Design the valve that drives a suction pool cleaner: it must interrupt the flow several times a second, worked by the water alone, so that each stop jerks the cleaner forward. Water comes at 3.8 m³/h under 0.3 bar of suction, with peaks of 0.45 bar.

It sits inside a tube, whose end face is 54.9 mm across outside. Measured from that tube's end face, the bore is 49.6 mm for the first 8.5 mm, then opens to between 52 and 55 mm. A plastic collar 46.5 mm across presses the valve's inlet outward in that mouth. The outlet goes on a rigid pipe 28 mm across, which starts at 116 mm, and a ring of 31.4 mm bore clamps it there from 124 to 132 mm. The space round the valve is vented to the hose's suction. The water is chlorinated and carries fine sand. The yearly number is 30,000.

With no pivot to wear in sandy water, a soft tube that shuts itself does the job. It is liquid silicone with a 2 mm wall. Two cores meet in the throat, and the rubber strips off them.

The bore goes from 28 mm round to a flat throat of 12.4 x 38 mm, 76 mm from the end face, and back to 25 mm round. The area falls from 616 to 370 mm², so the water speeds up from 1.7 to 2.9 m/s and its pressure drops by 2.6 kPa, which starts the lips closing. Suction in the space outside opens them again. The flat is 42 mm wide outside and clears the tube's bore by more than 5 mm a side; pressed shut, it spreads to 46 mm and still clears by more than 3 mm.

A 54 mm flange bears on the tube's end. Shut at 0.45 bar, the valve is drawn in with 0.045 × π × 24.8² = 87 N. At the outlet, a cuff with a 27.8 mm bore stretches over the pipe, and a shoulder stops the clamping ring.

The model, in CadQuery:

```python
"""Diaphragm. A rubber tube, flat in the middle: the flow draws its lips shut, and the suction round it draws them open. z runs along the tube toward the outlet, and the tube's end face lies at z = 60."""

import math
import cadquery as cq

WINDOW_S = (68.5, 72.5)
TUBE_TIP = 60
MOUTH_BORE_R = 24.8
RUBBER_T, DIAPHRAGM_FLANGE_R, WAIST_S, CUFF_S = 2, 27, 92, (176, 196)
LIPS = ((WAIST_S, 14, 14), (104, 12.5, 15), (120, 8.5, 17.8), (136, 6.2, 19), (152, 8.5, 17.2), (165, 11.6, 13.8), (CUFF_S[0] - 3, 12.5, 12.5))  # place, half gap, half width
CONDUIT_D = 28
CLAMP_S = (184, 192)


def diaphragm_lips(wall=0):
    sections = []
    for place, gap, width in LIPS:
        points = [
            ((gap + wall) * math.cos(math.radians(angle)), (width + wall) * math.sin(math.radians(angle)))
            for angle in range(0, 360, 15)
        ]
        sections.append(cq.Workplane("XY", origin=(0, 0, place)).spline(points, periodic=True, makeWire=True).val())
    return cq.Workplane(obj=cq.Solid.makeLoft(sections))


t, plug, cuff = RUBBER_T, MOUTH_BORE_R + 0.1, CONDUIT_D / 2 - 0.1
waist, (outlet_s, outlet) = LIPS[0][1], LIPS[-1][:2]

mouth_corners = [
    (plug - t, TUBE_TIP - t), (DIAPHRAGM_FLANGE_R, TUBE_TIP - t), (DIAPHRAGM_FLANGE_R, TUBE_TIP), (plug, TUBE_TIP), (plug, WINDOW_S[0] + 1),
    (waist + t + 0.1, WAIST_S - 5), (waist + t + 0.1, WAIST_S + 0.5), (waist - 0.1, WAIST_S + 0.5), (waist - 0.1, WAIST_S - 5.5), (plug - t, WINDOW_S[0] + 0.5),
]
mouth_section = cq.Sketch().polygon(mouth_corners + mouth_corners[:1])
for corner, radius in ((4, 4), (5, 8), (8, 10), (9, 2)):
    x, z = mouth_corners[corner]
    mouth_section = mouth_section.reset().vertices(cq.selectors.NearestToPointSelector((x, z, 0))).fillet(radius)
mouth = cq.Workplane("XZ").placeSketch(mouth_section.reset()).revolve(360, (0, 0, 0), (0, 1, 0))

outlet_cuff = (
    cq.Workplane("XZ")
    .polyline([
        (outlet - 0.1, outlet_s - 0.5), (outlet + t + 0.2, outlet_s - 0.5), (cuff + t, CUFF_S[0]), (cuff + t, CLAMP_S[0] - 3.5), (cuff + t + 1.3, CLAMP_S[0] - 2),
        (cuff + t + 1.3, CLAMP_S[0]), (cuff + t, CLAMP_S[0]), (cuff + t, CLAMP_S[1] + 0.2), (cuff + t + 0.5, CLAMP_S[1] + 0.4), (cuff + t - 0.5, CUFF_S[1]),
        (cuff + 0.6, CUFF_S[1]), (cuff, CUFF_S[1] - 1), (cuff, CUFF_S[0]), (outlet - 0.1, CUFF_S[0]),
    ])
    .close()
    .revolve(360, (0, 0, 0), (0, 1, 0))
)

# LIPS gives (place, half gap, half width), so the outlet's place comes first
diaphragm = diaphragm_lips(t).cut(diaphragm_lips()).union(mouth).union(outlet_cuff)

result = diaphragm
```
